A rigid cuff straps a prosthetic hand to the forearm, and its arch needs a soft lining where it rests on the arm.

Seen along the arm, from the wrist's axis:

- The arch's inner face is flat at 31 mm height, out to 16.3 mm on each side. It then slopes down at 45° to the side walls, with corners blended at R26.
- The arch runs from 64 to 92 mm behind the wrist. Its last millimetre flares outward.
- The top of the forearm lies 27 mm above the axis.
- Gripping lifts the cuff against its strap, so the lining carries only the strap's resting tension.
- It gets sweaty, and must be cheap to replace.
- 50 a year.

The arm leaves 4 mm under the crown. Foam of 3 mm fills most of that and still lets the arm in before the strap is tightened.

A self-adhesive strip is enough for this light load. It is cut flat, 22 mm wide and about 55 mm long, and bends into the arch as it is stuck on, so nothing has to be formed. When it is soiled, it is peeled off and replaced.

It lines the crown and runs down to about the middle of both slopes, where the arch would otherwise rest on the arm. The side walls stay bare. Along the arm it lies from 68 to 90 mm behind the wrist, clear of the front edge and of the flare at the rear, so that its own edges are not rubbed loose.

The part in build123d (millimetres):

```python
"""Cuff pad, as bent into the arch. z is the height above the wrist's axis; y runs along the arm from the pad's middle, which lies 79 mm behind that axis."""

import math
from build123d import *

CUFF = (33.6, 31, 17.3, 26)  # inside: half width, top, the corners' chamfer and its blend radius
ARM_LOW = -12.5
PAD_THICK = 3
CUFF_PAD_WIDTH = 22


def arch(half, top, corner, radius, low, inset=0):
    """An arch's path from its left foot to its right one, inset from the given sizes."""
    half, top, corner, radius = half - inset, top - inset, corner - inset * (2 - math.sqrt(2)), radius - inset
    right = [(half - corner, top, radius), (half, top - corner, radius), (half, low, 0)]
    return [(-x, z, r) for x, z, r in reversed(right)] + right


def path_line(path):
    with BuildLine() as line:
        FilletPolyline([(x, z) for x, z, _ in path], radius=[r for _, _, r in path[1:-1]])
    return line.wire()


def cuff_pad_path():
    """It lines the crown, as far as the middle of the shoulders."""
    _, shoulder, crown, *_ = arch(*CUFF, low=ARM_LOW, inset=PAD_THICK / 2)
    x, z = (shoulder[0] + crown[0]) / 2 - 1, (shoulder[1] + crown[1]) / 2 - 1
    return [(x, z, 0), crown, (-crown[0], *crown[1:]), (-x, z, 0)]


path = cuff_pad_path()
thickness = PAD_THICK
width = CUFF_PAD_WIDTH

with BuildPart() as strip:
    with BuildSketch(Plane.XZ):
        trace(path_line(path), thickness)
    extrude(amount=width / 2, both=True)

result = strip.part
```
